A mower has two amber lamps under the front edge of its cover. The lens also has to hold the lamp's circuit board in place.

Datum: a point on the flat ledge below the lamp; x along it, y outward, z up.
- The board lies on the ledge: 79 x 14 x 1.6 mm, with its middle at y -12. Its parts need 4 mm above it.
- Two 4.2 x 19 mm screws, at x ±32, y -14, pass lens, board and ledge into bosses below. They must press the board down firmly.
- Two 1.2 mm wires leave at the back, in the middle.
- The lit front should be about 100 mm long and follow a gentle outward curve.
- The cover leaves a little more than 8 mm of height at the lit front, and about 20 mm over the screws.
- Sun, rain and twigs. The board is lacquered, so the lens needn't seal.

40,000 a year.

The lens must pass light and survive twigs, so it is moulded in amber polycarbonate. The grade must be UV-stabilised, because sun makes plain polycarbonate brittle.

It is a shallow tray turned upside down, 108 mm long and 7.8 mm high. Its top is 8 mm above the ledge, which just fits under the cover. Its front bows out by 3.5 mm. The walls are 1.8 mm thick and lean 4 degrees to leave the mould easily. Inside, 4.6 mm stays free above the board.

Two hollow bosses come down onto the board at the screws. The tray's rim ends 0.2 mm above the ledge, so the screws' force goes through the bosses and the board, not into the rim. That keeps the board tight and the clear walls free of bending. The holes are 4.6 to 4.8 mm, loose on the screws, because a tight thread can crack polycarbonate.

A notch 8 mm wide at the back lets the wires out. Water can enter there and under the rim, but it can also drain.

The model, in build123d:

```python
"""Lamp lens."""

import math
from build123d import *

CLEAR = 4.6
BOARD = 1.6
THIN_COVE = 1
LAMP_LENGTH = 108
LAMP_HEIGHT = 8
LAMP_SCREWS = [(32, -14), (-32, -14)]
DRAFT = 1
CUT = Mode.SUBTRACT


def rect(x0, x1, y0, y1):
    return [(x1, y0), (x1, y1), (x0, y1), (x0, y0)]


def outline(points, radius=0, grow=0):
    """An anticlockwise polygon with round corners, grown all round."""
    ring = [Vector(p) for p in points]
    if sum(a.cross(b).Z for a, b in zip(ring, ring[1:] + ring[:1])) < 0:
        ring.reverse()
    corners = []
    for a, p, b in zip(ring[-1:] + ring[:-1], ring, ring[1:] + ring[:1]):
        u, v = (p - a).normalized(), (b - p).normalized()
        turn, out = math.atan2(u.cross(v).Z, u.dot(v)), Vector(u.Y + v.Y, -u.X - v.X).normalized()
        tip, r = p + out * (grow / math.cos(turn / 2)), radius and radius + grow * math.copysign(1, turn)
        reach = r * abs(math.tan(turn / 2))
        corners.append((tip - u * reach, tip - out * math.copysign(r / math.cos(turn / 2) - r, turn), tip + v * reach))
    edges = []
    for corner, following in zip(corners, corners[1:] + corners[:1]):
        edges += [Edge.make_three_point_arc(*corner)] if radius else []
        edges.append(Edge.make_line(corner[2], following[0]))
    return Face(Wire(edges))


def drafted(face, z0, z1, draft):
    """The face extruded from z0 to z1, narrowing on the way."""
    solid = extrude(face, abs(z1 - z0), dir=(0, 0, 1), taper=draft, mode=Mode.PRIVATE).solid()
    return Pos(0, 0, z0) * (solid if (z1 > z0) == (solid.center().Z > 0) else solid.mirror(Plane.XY))


def prism(points, z0, z1, radius=0, grow=0, draft=DRAFT, edge=0, mode=Mode.ADD):
    """A drafted extrusion of an outline; edge rounds its far end."""
    solid = drafted(outline(points, radius, grow), z0, z1, draft)
    add(solid.fillet(edge, solid.edges().group_by(Axis.Z)[-1 if z1 > z0 else 0]) if edge else solid, mode=mode)


def turned(*profile, fillets=(), mode=Mode.ADD):
    """A revolve of (r, z) points about Z; fillets: (point's number, radius)."""
    with BuildSketch(Plane.YZ) as section:
        Polygon(*profile, align=None)
        for k, radius in fillets:
            fillet(section.vertices().sort_by_distance((*profile[k], 0))[0], radius)
    add(revolve(section.sketch, Axis.Z, mode=Mode.PRIVATE), mode=mode)


def post(d, z0, z1, draft=0.0, mode=Mode.ADD):
    """A pin or boss, d across at z0, that narrows toward z1."""
    turned((0, z0), (d / 2, z0), (d / 2 - abs(z1 - z0) * math.tan(math.radians(draft)), z1), (0, z1), mode=mode)


def bore(d, z0, z1, draft=0.0):
    post(d, z0, z1, draft, CUT)


half, back = LAMP_LENGTH / 2, -21
with BuildSketch() as plan:
    with BuildLine():
        ThreePointArc((-half, 0), (0, 3.5), (half, 0))
        Polyline((half, 0), (half - 5, -8), (half - 13, back), (13 - half, back), (5 - half, -8), (-half, 0))
    make_face()
hollow = drafted(offset(plan.face(), -1.8, kind=Kind.INTERSECTION).face(), 0.2, LAMP_HEIGHT - 1.8, 4)
with BuildPart() as lens:
    add(drafted(plan.face(), 0.2, LAMP_HEIGHT, 4))
    add(hollow.fillet(THIN_COVE, hollow.edges() - hollow.edges().group_by(Axis.Z)[0]), mode=CUT)
    prism(rect(-4, 4, back - 2, back + 3.5), 0, 5, draft=4, mode=CUT)  # for the lead
    with Locations(*LAMP_SCREWS):
        post(8, BOARD, LAMP_HEIGHT - 1, -1)
        bore(CLEAR + 0.2, BOARD, LAMP_HEIGHT, 1)

result = lens.part
```
